Design the block that feeds and vents the two solenoid valves of a pneumatic press. The left valve drives the booster, the right one the ram.

The block stands on the steel top plate. From its middle, x runs right and y to the rear. It has room from x -72 to 54 mm, and 80 to front and rear; a guide rod slides up and down at x 59.

Each valve is 27 wide and 66 long. Its underside has 7 mm ports at y -22 (exhaust), 0 (supply) and 22 (exhaust). Its two M3 screws, at (-10, -26.5) and (10, 26.5) from its middle, reach 6.2 into the block.

Supply air enters from the left at up to 7 bar, wet and oily. Fittings are G1/4. The booster's rear exhaust must pass a throttle on the left; the ram's must never be slowed. Punching shakes everything. We build 300 presses a year, each with one block.

Two valves share one supply here, but their rear exhausts must stay apart. I mill the block from 6061-T6 and anodise it against wet air. It is 84 x 76 mm and 27 high, with a ledge 7 wide along each long side. The valves sit 28 apart, which leaves 1 between them.

Three galleries of 11.8 run lengthwise, with a G1/4 port at each end. The rear one is drilled from both ends and stops short of the middle. The 14 of metal left there keep the throttle from slowing the ram.

The supply gallery lies 15 above the plate, the exhausts at 11. At 15 the valves' M3 holes, drilled 8.5 deep, would break into the exhausts; at 11 about 2 of metal remains.

Four M4 screws at x ±35, y ±11 hold the block down. They pass between the galleries with 2.2 of metal to the port threads, and their sunk heads lie clear of the valves.

The model, in OpenSCAD:

```openscad
// Manifold. The rear gallery vents the pistons' undersides. It is parted between the valves,
// so that the throttle slows the booster alone, and the air under the ram is never trapped.

$fn = 96;
eps = 0.01;

// threads: major diameter, pitch, tap drill, clearance drill
M3_D = 3;
M3_PITCH = 0.5;
M3_CORE = 2.5;
M4_CLEAR = 4.5;
G14_D = 13.157;
G14_CORE = 11.8;
PORT_DEPTH = 12.5;
RUN_OUT = 3;  // pitches of drilled hole under a blind thread

MANIFOLD_L = 84;
MANIFOLD_W = 76;
MANIFOLD_H = 27;
LEDGE_H = 19;
PAD_W = 62;
SUPPLY_Z = 15;
EXHAUST_Z = 11;
MANIFOLD_SCREWS = [for (y = [-11, 11], x = [-35, 35]) [x, y]];
MANIFOLD_SINK_D = 8;
MANIFOLD_SINK = 4.5;
VALVE_PITCH = 28;
VALVES = [-VALVE_PITCH / 2, VALVE_PITCH / 2];  // boost, approach
VALVE_SCREWS = [[-10, -26.5], [10, 26.5]];
VALVE_SCREW_TAPPED = 7;
PORT_STEP = 11;  // exhaust, work, supply, return and exhaust follow at this step
VALVE_PORT_D = 7;
GALLERIES = [[-2 * PORT_STEP, EXHAUST_Z], [0, SUPPLY_Z], [2 * PORT_STEP, EXHAUST_Z]];  // y, z
PARTED_GALLERY = GALLERIES[2];
PARTED_DEPTH = (MANIFOLD_L - VALVE_PITCH + VALVE_PORT_D) / 2;

// A flat-bottomed hole, up along z from its mouth at the origin.
module bore(d, depth) {
    translate([0, 0, -eps])
        cylinder(d = d, h = depth + eps);
}

// A hole that ends in the point of a 118 degree drill.
module drill(d, depth) {
    rotate_extrude()
        polygon([[0, -eps], [d / 2, -eps], [d / 2, depth], [0, depth + 0.3 * d]]);
}

// A blind tapped hole, drilled RUN_OUT pitches deeper than its thread.
module tap(d, pitch, core, depth) {
    drill(core, depth + RUN_OUT * pitch);
    bore(d, depth);
}

// Places its children on the top face, pointing down.
module from_top(x, y) {
    translate([x, y, MANIFOLD_H])
        rotate([180, 0, 0])
            children();
}

// Places its children on both end faces, pointing inward.
module from_ends(y, z) {
    for (side = [-1, 1])
        translate([side * MANIFOLD_L / 2, y, z])
            rotate([0, -90 * side, 0])
                children();
}

// A gallery along x, with an ISO 228 G1/4 port at each end.
module gallery(y, z, parted) {
    from_ends(y, z)
        bore(G14_D, PORT_DEPTH);
    if (parted)
        from_ends(y, z)
            drill(G14_CORE, PARTED_DEPTH);
    else
        translate([0, y, z])
            rotate([0, 90, 0])
                cylinder(d = G14_CORE, h = MANIFOLD_L + 2 * eps, center = true);
}

module manifold() {
    difference() {
        union() {
            translate([-MANIFOLD_L / 2, -MANIFOLD_W / 2, 0])
                cube([MANIFOLD_L, MANIFOLD_W, LEDGE_H]);
            translate([-MANIFOLD_L / 2, -PAD_W / 2, 0])
                cube([MANIFOLD_L, PAD_W, MANIFOLD_H]);
        }

        for (g = GALLERIES) {
            gallery(g[0], g[1], g == PARTED_GALLERY);
            for (x = VALVES)
                from_top(x, g[0])
                    drill(VALVE_PORT_D, MANIFOLD_H - g[1]);
        }

        for (x = VALVES, s = VALVE_SCREWS)
            from_top(x + s[0], s[1])
                tap(M3_D, M3_PITCH, M3_CORE, VALVE_SCREW_TAPPED);

        for (s = MANIFOLD_SCREWS)
            from_top(s[0], s[1]) {
                bore(M4_CLEAR, MANIFOLD_H + eps);
                bore(MANIFOLD_SINK_D, MANIFOLD_SINK);
            }
    }
}

manifold();
```
